In a placement head, each nozzle's shaft runs parallel to the ball screw that raises it, 21 mm away. Design the link between them. On the shaft's axis it holds a rotary vacuum joint, 11.97 mm in diameter and 13 mm long. On the screw's axis it takes the ball nut's M10 × 1 stud, 10 mm long, from above. A return spring round the screw, 15.3 mm inside and 17.5 mm outside, presses up on it with as much as 13 N and must stay centred. Identical links work side by side at 21 mm pitch, and a facing row's nozzle axes are also 21 mm away. The link moves 40 mm at 0.5 m/s; the motor can push 130 N at peak. 9,600 a year.

The link is accelerated with every pick, so it should be light, yet both bores must be parallel. Milled 6061 gives both at about 14 g.

The plan is a slot shape, 19 mm wide and 40 mm long, round the two axes. That leaves 2 mm to the links beside it and 2 mm to the facing row.

It is 10 mm thick, the length of the nut's stud. The vacuum joint sits in a 12 mm through bore, a slight clearance for retaining compound, with a 0.3 mm chamfer to start it.

Under the nut, a 15 mm spigot, 3 mm long, enters the spring and centres it. The M10 thread runs on through the spigot.

In a crash at 130 N, the moment at the nut is 130 × 21 = 2.7 N m. Across the thread 9 mm of width is left, with a modulus of 150 mm³, so the stress is about 18 MPa.

CAD program (FreeCAD, mm):

```python
"""Lifter. Links a Z nut to the rotary joint on its spline shaft. The spigot seats the return spring."""

import FreeCAD as App
import Part
from FreeCAD import Vector

SLOT_PITCH = 21
LIFTER_T = 10
UP = Vector(0, 0, 1)
DOWN = Vector(0, 0, -1)


def rods(points, way, d, length):
    return [Part.makeCylinder(d / 2, length, p, way) for p in points]


def holes(points, way, d, depth, lead=0.0):
    """Holes from these points along way. A thread's size is a tapped hole; lead chamfers the mouth."""
    tools = rods(points, way, d, depth)
    if lead:
        tools += [Part.makeCone(d / 2 + lead, d / 2, lead, p, way) for p in points]
    return tools


SPRING_SPIGOT = 3

r = 19 / 2
outline = Part.Wire([
    Part.LineSegment(Vector(r, 0, 0), Vector(r, SLOT_PITCH, 0)).toShape(),
    Part.Arc(Vector(r, SLOT_PITCH, 0), Vector(0, SLOT_PITCH + r, 0), Vector(-r, SLOT_PITCH, 0)).toShape(),
    Part.LineSegment(Vector(-r, SLOT_PITCH, 0), Vector(-r, 0, 0)).toShape(),
    Part.Arc(Vector(-r, 0, 0), Vector(0, -r, 0), Vector(r, 0, 0)).toShape(),
])
lifter = Part.Face(outline).extrude(UP * LIFTER_T)
lifter = lifter.fuse(rods([Vector(0, SLOT_PITCH, 0)], DOWN, 15, SPRING_SPIGOT)).removeSplitter()
for tool in holes([Vector(0, 0, 0)], UP, 12, LIFTER_T, lead=0.3):
    lifter = lifter.cut(tool)
for tool in holes([Vector(0, SLOT_PITCH, LIFTER_T)], DOWN, 10, LIFTER_T + SPRING_SPIGOT):
    lifter = lifter.cut(tool)

result = lifter.removeSplitter()
Part.show(result)
```
